Between the robot's tool flange and its vacuum gripper stands a spacer tube. Design the disc that joins the tube to the robot.

The robot's face, zero, has the 100 mm bolt circle of ISO 9409-1. It has a recess of 63 mm, 6 mm deep, an 8 mm pin on the bolt circle standing 8 mm out, and M8 threads every 30° round the circle except at the pin. The threads are 17 mm deep.

The tube below is 69.9 mm outside and 34 mm inside, with six M6 threads on 48 mm, 12 mm deep, in its end. That end should lie 9 mm below the robot's face.

Gripper and sheet together put up to 160 N m of tipping on the joint in a hard stop. Dealers swap grippers, so tube and disc must come off the robot as one. Oil and dust; keep it light, as its weight counts against the payload. 300 a year.

The disc steps from a 100 mm bolt circle down to a 48 mm one, and both sides must be true to one axis. So it is turned from 6061, 122 mm in diameter and 12 mm thick.

On top a spigot 5 mm high fits the robot's 63 mm recess and leaves 1 mm at its floor, so the disc seats on its face. The pin fits a slot that is 1 mm longer than the pin, radially: the spigot centres, and the pin only sets the angle. The pin stands 8 mm out, and in a slot of the same depth a pin that stands slightly proud would hold the disc off its face. So the slot is 9 mm deep, which leaves 1 mm at the pin's end and 3 mm of metal under the slot.

Underneath, the tube sits in a 70 mm recess, 3 mm deep. Its six M6 screws go in from above with heads sunk 7 mm below the spigot's top, so they lie hidden once the disc is on the robot. The tube therefore stays with the disc when a dealer takes the gripper off.

Eleven plain holes of 9 mm take M8 screws from below, where a key reaches them beside the tube. A 30 mm bore in the middle saves weight.

CAD program (FreeCAD, mm):

```python
"""Spacer flange. The robot's face lies at z = -145, with the robot above it."""

import math
import FreeCAD as App
import Part
from FreeCAD import Vector

FLANGE_DROP = 145
X, Y, Z = Vector(1, 0, 0), Vector(0, 1, 0), Vector(0, 0, 1)
CLEARANCE = {3: 3.4, 4: 4.5, 5: 5.5, 6: 6.6, 8: 9, 10: 11, 12: 13.5, 16: 17.5}
COUNTERBORE = {4: 8, 5: 10, 6: 11, 8: 15, 10: 18, 12: 20, 16: 34}
LEAD_IN = 0.5
PLAY, WIDE_PLAY = 0.04, 0.1  # added to the width of the pin's slot, and taken off the spigot's diameter


def polar(r, degrees):
    return r * math.cos(math.radians(degrees)), r * math.sin(math.radians(degrees))


def bolt_circle(at, pcd, count, start=0):
    return [at + Vector(*polar(pcd / 2, start + 360 * k / count), 0) for k in range(count)]


def clear(at, m, depth, sunk=0):
    """Clearance holes going down from their mouths, counterbored if sunk."""
    drills = []
    for p in at:
        drill = Part.makeCylinder(CLEARANCE[m] / 2, depth, p, -Z)
        if sunk:
            drill = drill.fuse(Part.makeCylinder(COUNTERBORE[m] / 2, sunk, p, -Z))
        drills.append(drill)
    return drills


def pin_slot(at, along, d, depth):
    """It takes a dowel, and holds it only across the slot, so that it doesn't fight the pilot."""
    r = (d + PLAY) / 2
    across = Z.cross(along)
    a, b = [at - Z * depth + along * (side / 2) for side in (-1, 1)]
    outline = Part.Wire([
        Part.LineSegment(a - across * r, b - across * r).toShape(),
        Part.Arc(b - across * r, b + along * r, b + across * r).toShape(),
        Part.LineSegment(b + across * r, a + across * r).toShape(),
        Part.Arc(a + across * r, a - along * r, a - across * r).toShape(),
    ])
    return Part.Face(outline).extrude(Z * depth)


def broken(profile, size=LEAD_IN):
    """A turned profile, anticlockwise, with its square outside corners chamfered."""
    out = []
    for a, b, c in zip(profile[-1:] + profile, profile, profile[1:] + profile[:1]):
        p = Vector(b[0] - a[0], b[1] - a[1], 0).normalize()
        q = Vector(c[0] - b[0], c[1] - b[1], 0).normalize()
        square = b[0] > 0 and p.cross(q).z > 0.99
        out += [(b[0] - size * p.x, b[1] - size * p.y), (b[0] + size * q.x, b[1] + size * q.y)] if square else [b]
    return out


def turned(profile):
    points = [Vector(r, 0, z) for r, z in profile]
    return Part.Face(Part.makePolygon(points + points[:1])).revolve(Vector(0, 0, 0), Z, 360)


FLANGE_PCD = 100
FLANGE_RECESS = (63, 6)
FLANGE_PIN = 8
SPACER_FLANGE = (122, 12)
SPACER_OD = 70
SPACER_PCD = 48
SPACER_SEAT = 3
FLANGE_SPOTS = [polar(FLANGE_PCD / 2, a) for a in range(30, 360, 30)]
SPACER_UNDER, SPACER_PILOT_R = -FLANGE_DROP - SPACER_FLANGE[1], (FLANGE_RECESS[0] - WIDE_PLAY) / 2
SPACER_TOP = broken([(15, SPACER_UNDER + SPACER_SEAT), (SPACER_OD / 2, SPACER_UNDER + SPACER_SEAT), (SPACER_OD / 2, SPACER_UNDER), (SPACER_FLANGE[0] / 2, SPACER_UNDER), (SPACER_FLANGE[0] / 2, -FLANGE_DROP),
                     (SPACER_PILOT_R, -FLANGE_DROP), (SPACER_PILOT_R, 5 - FLANGE_DROP), (15, 5 - FLANGE_DROP)])
SPACER_TOP_HOLES = {
    "tool": clear([Vector(u, v, -FLANGE_DROP) for u, v in FLANGE_SPOTS], 8, SPACER_FLANGE[1]),
    "tube": clear(bolt_circle(Z * (5 - FLANGE_DROP), SPACER_PCD, 6), 6, 5 + SPACER_FLANGE[1] - SPACER_SEAT, sunk=7)}
SPACER_TOP_CUTS = {"pin slot": pin_slot(Vector(FLANGE_PCD / 2, 0, -FLANGE_DROP), X, FLANGE_PIN, 9)}  # the pin stands 8 out, and must not touch the floor
blank = turned(SPACER_TOP)

piece = blank.cut(list(SPACER_TOP_CUTS.values()))
for pattern in SPACER_TOP_HOLES.values():
    piece = piece.cut(pattern)

result = piece.removeSplitter()
Part.show(result)
```
